A wafer table turns in a vacuum chamber and rises 50 mm. Below the chamber, this part carries the table's spindle and its drive up and down.

Positions are (right, rear) in mm from the table's axis.

- On top stands the spindle housing, with four M6 threads on a 104 circle at 45°. Its lower bearing, 68 outside, is flush with its foot and must be held in. Parts up to 49 across turn inside that bearing.
- Ball bushes, 32 outside: (±95, 0).
- Lift nut from below, body 28: (-70, -88), two M4 screws 38 apart. Force up to 2100 N.
- Gear motor on top, shaft 8: (0, -97.5), four M4 screws on a 70 circle. Its pinion turns underneath and drives a gear on the spindle, 138 across, whose teeth run 11 below this part.
- M8 bolt for a post below: (72.7, -67.3). M8 sensor passing down: (-52, 0).
- Inductive sensors look for steel at 70 right. Their bar's face is at -135, and their noses stand 0.5 out of it towards this part.
- 20 a year.

Every axis of the drive meets in this part, so it is one plate with all bores milled in place: 6061-T6, 240 × 198.5 × 15 mm. That sets the gears' centre distance to within the screws' play, and the bushes parallel to the spindle.

The middle bore is 61 mm. It clears everything that turns, and its rim reaches 3.5 mm under the bearing's outer ring and holds it up. The housing's screws come from below, with their heads sunk 6.5 mm so that none stands out above the gear.

Aluminium is a poor target for inductive sensors. A reamed 10 mm hole in the front edge therefore takes a steel pin, flush with the edge. The edge passes the sensor bar with 1.5 mm to spare, and the sensors' noses with 1 mm.

The nut pushes 88 mm in front of the bushes. On their line the holes leave 106 mm of width: 2100 N × 88 mm / (106 × 15² / 6) = 46 MPa, far below the alloy's yield.

The part in FreeCAD (millimetres):

```python
"""Lift carriage."""

import math
import FreeCAD as App
import Part
from FreeCAD import Vector

SMALL_MOTOR = (60, 36, 70, 4, 8, 32)
CARRIAGE_T = 15
LIFT_POSTS = [(-95, 0), (95, 0)]
LIFT_SCREW = (-70, -88)
MODULE = 1.5
WHEEL_TEETH = 90
PINION_TEETH = 40
UNION_ANGLE = -45
UNION_POST = (99, 3.8)
HOME_SENSOR = (-52, 0)
LIFT_FRONT = -135
SENSOR_BAR_X = 70
PINION_Y = -MODULE * (WHEEL_TEETH + PINION_TEETH) / 2
FRONT = Vector(0, -1, 0)


def polar(radius, angle):
    return radius * math.cos(math.radians(angle)), radius * math.sin(math.radians(angle))


def ring_of(count, circle, start=0, about=(0, 0)):
    return [(about[0] + x, about[1] + y) for x, y in (polar(circle / 2, start + 360 * k / count) for k in range(count))]


def drill(shape, d, z0, z1, at=((0, 0),)):
    return shape.cut([Part.makeCylinder(d / 2, z1 - z0, Vector(x, y, z0)) for x, y in at])


def turned_by(angle, spot):
    turned = App.Rotation(Vector(0, 0, 1), angle).multVec(Vector(spot[0], spot[1], 0))
    return turned.x, turned.y


def motor_holes(motor=SMALL_MOTOR, about=(0, 0)):
    return ring_of(4, motor[2], 45, about)


HOUSING_SCREWS = ring_of(4, 104, 45)
NUT_SCREWS = [(-19, 0), (19, 0)]
HEIGHT_FLAG = Vector(SENSOR_BAR_X, LIFT_FRONT + 1.5, CARRIAGE_T / 2)  # a steel dowel, flush in the carriage, for the sensors to see


def lift_plate(front):
    box = Part.makeBox(240, 65 - front, CARRIAGE_T, Vector(-120, front, 0))
    corners = [e for e in box.Edges if abs(e.BoundBox.ZLength - CARRIAGE_T) < 0.01]
    return box.makeFillet(15, corners)


plate = lift_plate(LIFT_FRONT + 1.5)
for d, spots in ((61, [(0, 0)]), (32, LIFT_POSTS), (28.2, [LIFT_SCREW]), (12, [(0, PINION_Y)]), (4, motor_holes(about=(0, PINION_Y))), (6.6, HOUSING_SCREWS),
                 (4, [(LIFT_SCREW[0] + x, LIFT_SCREW[1] + y) for x, y in NUT_SCREWS]), (9, [HOME_SENSOR, turned_by(UNION_ANGLE, UNION_POST)])):
    plate = drill(plate, d, 0, CARRIAGE_T, spots)
plate = drill(plate, 11, 0, 6.5, HOUSING_SCREWS)
plate = plate.cut(Part.makeCylinder(10 / 2, 42, HEIGHT_FLAG, FRONT * -1))

result = plate
Part.show(result)
```
